Eight stainless fasteners on each valve sit in round wells and need covers against acid splashes, which makes 40,000 a year. Every well is 12.2 mm in diameter, widening to 12.5 mm over the last 1.5 mm at its mouth, and the cover goes in by thumb and is prised out for service. The shallowest wells are 3.5 mm deep; there a washer 9 mm across and 0.8 mm thick lies on the floor, and a screw head 7.6 mm across rises to 0.5 mm below the mouth. Some wells face down, so a cover must not fall out, and around it there is a flat rim at least 13.4 mm across.

One cover for all eight wells needs to suit the shallowest. Its hollow spigot is 2.5 mm long, so it stops 1 mm above the floor, and its bore of nearly 11 mm passes round the screw head.

The spigot is 12.4 mm outside. It slips into the widened mouth and then grips by 0.2 mm in the 12.2 mm part, enough to hold upside down. The tip is tapered to start it, and the wall is 0.8 mm, so it yields under a thumb.

LDPE is soft enough for that fit and stands the acids. The head is 13 mm across, inside the flat rim, and overlaps the mouth. It is 0.7 mm thick at the edge, with a 0.4 mm dome that sheds drops. It is moulded with a straight pull, parted under the head.

The model, in OpenSCAD:

```openscad
// Cap.

$fn = 96;

CAP_D = 13;
CAP_T = 0.7;
CAP_DOME = 0.4;
PLUG_D = 12.2;
PLUG_L = 2.5;
PLUG_WALL = 0.8;
PLUG_GRIP = 0.2;

eps = 0.01;

// The cap's thin hollow spigot; a thumb presses it into a well, over the fastener.
module make_plug(length) {
    r = (PLUG_D + PLUG_GRIP) / 2;
    rotate_extrude()
        polygon([
            [r - PLUG_WALL - 0.1, eps],
            [r - PLUG_WALL - 0.1, 0],
            [r - PLUG_WALL, -length],
            [r - 0.25, -length],
            [r, 0.5 - length],
            [r, eps]
        ]);
}

module domed_disc() {
    dome_r = (pow(CAP_D / 2, 2) + pow(CAP_DOME, 2)) / (2 * CAP_DOME);
    dome_a = asin(CAP_D / 2 / dome_r);
    steps = 24;
    rotate_extrude()
        polygon(concat(
            [[0, 0], [CAP_D / 2, 0]],
            [for (i = [steps : -1 : 0])
                let (a = dome_a * i / steps)
                [dome_r * sin(a), CAP_T + CAP_DOME - dome_r * (1 - cos(a))]]
        ));
}

union() {
    domed_disc();
    make_plug(PLUG_L);
}
```
